- Drives a toothed belt from a small servo motor. Two joints of a painting robot use it.
- Belt: HTD 5M, 9 mm wide. The reductions need 24 teeth here.
- Datum: the motor's face. The belt runs from 16.5 to 25.5 mm.
- The shaft is 14 mm, with a 5 mm key, and ends at 30 mm. Screw heads near the motor reach 10 mm.
- The driven pulley guides the belt on the side away from the motor. The belt must slip on from that side.
- Peak torque 1.7 N m, up to 3,125 rpm, reversing often.
- Low inertia is welcome.
- Dry, under a cover.
- 2,000 a year, two in each robot.

Twenty-four teeth at 5 mm pitch give an outside diameter of 37.1 mm. I turn the blank from 6061 bar, which keeps inertia low, and mill the grooves.

The pulley is 14 mm long and sits from 14 to 28 mm on the shaft, clear of the screw heads. A single flange, 42 mm across and 2 mm thick, guides the belt on the motor side. The other end is open, so the belt slips on there, and the driven pulley's flange guides its far edge.

Peak belt pull is 1.7 / 0.0191 = 89 N, shared by about ten teeth. The 5 mm key takes the torque, so reversing can't work a clamped joint loose.

An M4 set screw, a quarter turn from the keyway, only holds the pulley along the shaft. Its hole opens in the bottom of a groove. An 8 mm screw ends below the groove's floor and doesn't touch the belt.

CAD program (build123d, mm):

```python
"""Motor pulley. Z = 0 is the flange's outer face, 14 mm from the motor's face, and Z runs away from the motor."""

from collections import namedtuple
from math import acos, pi, radians, sin, tan
from build123d import *

PITCH = {3: 0.5, 4: 0.7, 5: 0.8, 6: 1, 8: 1.25, 10: 1.5, 12: 1.75, 14: 2, 16: 2, 20: 2.5}
TAP_DRILL = {3: 2.5, 4: 3.3, 5: 4.2, 6: 5, 8: 6.8, 10: 8.5, 12: 10.2, 14: 12, 16: 14}
DRILL_POINT = tan(radians(20))  # 140 degree drills


def side(way, origin=(0, 0, 0)):
    """A sketch plane that looks the named way from its origin; heights on it are measured along that way."""
    normal, across = {"up": ((0, 0, 1), (1, 0, 0)), "down": ((0, 0, -1), (1, 0, 0)), "left": ((0, 1, 0), (1, 0, 0)),
                      "right": ((0, -1, 0), (1, 0, 0)), "front": ((1, 0, 0), (0, 1, 0)), "rear": ((-1, 0, 0), (0, 1, 0))}[way]
    return Plane(origin, across, normal)


UP, DOWN, LEFT, RIGHT, FRONT, REAR = map(side, ("up", "down", "left", "right", "front", "rear"))


def corners(dx, dy, at=(0, 0)):
    return [(at[0] + i * dx, at[1] + j * dy) for i, j in ((1, 1), (-1, 1), (-1, -1), (1, -1))]


def outline(points):
    """A closed wire through corners (x, y) or (x, y, fillet radius)."""
    turns = []
    for k, (x, y, *r) in enumerate(points):
        here = Vector(x, y)
        back, on = ((Vector(*points[i % len(points)][:2]) - here).normalized() for i in (k - 1, k + 1))
        if r and r[0]:
            half = acos(back.dot(on)) / 2
            turns.append([here + back * (r[0] / tan(half)), here + (back + on).normalized() * (r[0] / sin(half) - r[0]), here + on * (r[0] / tan(half))])
        else:
            turns.append([here])
    edges = []
    for turn, following in zip(turns, turns[1:] + turns[:1]):
        if len(turn) == 3:
            edges.append(Edge.make_three_point_arc(*turn))
        edges.append(Edge.make_line(turn[-1], following[0]))
    return Wire(edges)


def prism(plane, wire, low, high):
    return Solid.extrude(Face(plane.offset(low).location * wire), plane.z_dir * (high - low))


def half_section(points):
    return Face(Plane.XZ.location * outline(points))


def turned(points, plane=UP, at=(0, 0)):
    """The body of revolution of corners (r, height) about the plane's normal."""
    return plane.location * Pos(*at) * Solid.revolve(half_section(points), 360, Axis.Z)


class Holes(namedtuple("Holes", "plane points top d depth kind", defaults=["drill"])):
    """Holes from the height top: "drill" and "ream" go through, "flat" is a counterbore, "pin" and "tap" are blind, "tap through" is not."""

    def drill_depth(self):
        return self.depth + (3 * PITCH[self.d] if self.kind == "tap" else 1.5 * (self.kind == "pin"))

    def drill_size(self):
        return TAP_DRILL[self.d] if "tap" in self.kind else round(self.d - 0.2, 1) if self.kind in ("ream", "pin") else self.d

    def solids(self):
        r, end = self.d / 2, self.top - self.depth
        profile = [(0, self.top), (r, self.top), (r, end), (0, end)]
        if self.kind in ("tap", "pin"):
            core, floor = self.drill_size() / 2, self.top - self.drill_depth()
            profile[3:] = [(core, end), (core, floor), (0, floor - core * DRILL_POINT)]
        return [turned(profile, self.plane, at) for at in self.points]

    def places(self, height):
        """Where the screws of these holes stand, with their heads at that height."""
        return [self.plane.location * Pos(*at, height) for at in self.points]

    def threads(self, male=False):
        return [{"male": male, "d": self.d, "pitch": PITCH[self.d], "from": list(a.position), "to": list(b.position)}
                for a, b in zip(self.places(self.top), self.places(self.top - self.depth))]


def cuts(*features):
    return [solid for feature in features for solid in feature.solids()]


Plug = namedtuple("Plug", "name socket w length h lead bought grams rise", defaults=[0])
SMALL_PLUG = Plug("Small power plug", 14, 20, 26, 13, 8, "keyed low right-angle servo power plug, 6-pole, 250 V 7 A, 20 A for 3 s", 9)
Servo = namedtuple("Servo", "name size corner circle screw pilot pilot_h shaft shaft_l key tip_screw flange stator brake encoder plug grams")
SERVO_400 = Servo("AC servo motor 400 W 220 V 1.27 Nm 3000 rpm, thermal protector, 24 V brake, 17-bit absolute encoder", 60, 80, 70, 5, 50, 3, 14, 30, 5, 5, 7, 70, 30, 22, SMALL_PLUG, (880, 380, 360, 80))
SERVO_200 = SERVO_400._replace(name="AC servo motor 200 W 220 V 0.64 Nm 3000 rpm, thermal protector, 24 V brake, 17-bit absolute encoder", stator=50, brake=28, grams=(560, 240, 330, 80))
KEY_OUT = {2: 1, 3: 1.4, 5: 2.3, 6: 2.8}  # DIN 6885: depth of the hub's keyway
BELT_PITCH = 5
PITCH_LINE = 0.57
PULLEY_W = 14
PULLEY_FLANGE = 2
PULLEY_RIM = 2.5
GROOVE_R, GROOVE_DEPTH = 1.6, 2.2
Stage = namedtuple("Stage", "driver driven length")
BELT6 = Stage(24, 24, 500)


def pulley_r(teeth):
    return teeth * BELT_PITCH / (2 * pi) - PITCH_LINE


EDGE = 0.5  # chamfer on turned edges


def steps(*stages, inside=False):
    """Corners (r, z) of a turned outline from stages (diameter, from, to), with a chamfer on every proud edge."""
    way, points = (1 if inside else -1), []
    for k, (d, low, high) in enumerate(stages):
        r = d / 2
        proud = [not 0 <= i < len(stages) or (stages[i][0] - d) * way > 2 * EDGE for i in (k - 1, k + 1)]
        points += [(r + way * EDGE, low), (r, low + EDGE)] if proud[0] else [(r, low)]
        points += [(r, high - EDGE), (r + way * EDGE, high)] if proud[1] else [(r, high)]
    return points


class Turning(namedtuple("Turning", "outside inside lead mouth", defaults=[(), None, None])):
    """A turned blank: its outside and its bore, each as stages (diameter, from, to) along Z. At the upper end, lead is a long taper (radial, axial) and mouth the radius into the bore."""

    def outer(self):
        *rest, (r, _), (_, top) = corners = steps(*self.outside)
        return [*rest, (r, top - self.lead[1]), (r - self.lead[0], top)] if self.lead else corners

    def inner(self):
        return steps(*self.inside, inside=True)

    def face(self):
        low, high = self.outside[0][1], self.outside[-1][2]
        bore = self.inner() or [(0, low), (0, high)]
        if self.mouth:
            bore[-2:] = [(bore[-2][0], high, self.mouth)]
        return half_section(self.outer() + bore[::-1])


def keyway(bore, key, length):
    """On the +X side of a hub's bore."""
    half = (bore / 2 + KEY_OUT[key]) / 2
    return prism(UP, outline(corners(half, key / 2, (half, 0))), 0, length)


def lathe_piece(blank, *features, less=()):
    with BuildPart() as piece:
        revolve(blank.face(), Axis.Z)
        if features or less:
            add([*cuts(*features), *less], mode=Mode.SUBTRACT)
    return piece.part


Pulley = namedtuple("Pulley", "teeth bore key set_screw")  # the key carries the torque; the set screw holds the pulley along its shaft
PULLEY_24 = Pulley(BELT6.driver, SERVO_200.shaft, SERVO_200.key, 8)
SET_Z = (PULLEY_W + PULLEY_FLANGE) / 2


def pulley_blank(pulley):
    d = 2 * pulley_r(pulley.teeth)
    return Turning([(round(d + 2 * PULLEY_RIM), 0, PULLEY_FLANGE), (d, PULLEY_FLANGE, PULLEY_W)], [(pulley.bore, 0, PULLEY_W)])


def pulley_set(pulley):
    r = pulley_r(pulley.teeth)
    return Holes(side("left", (0, 0, SET_Z)), [(0, 0)], r, 4, r - pulley.bore / 2 + 1, "tap through")


pulley = PULLEY_24

r = pulley_r(pulley.teeth)
with BuildPart() as wheel:
    add(lathe_piece(pulley_blank(pulley), less=[keyway(pulley.bore, pulley.key, PULLEY_W)]))
    with BuildSketch(Plane.XY.offset(PULLEY_FLANGE)):
        with PolarLocations(r - GROOVE_DEPTH + GROOVE_R + 2, pulley.teeth, 90):
            SlotCenterToCenter(4, 2 * GROOVE_R)
    extrude(amount=PULLEY_W, mode=Mode.SUBTRACT)
    add(cuts(pulley_set(pulley)), mode=Mode.SUBTRACT)

result = wheel.part
```
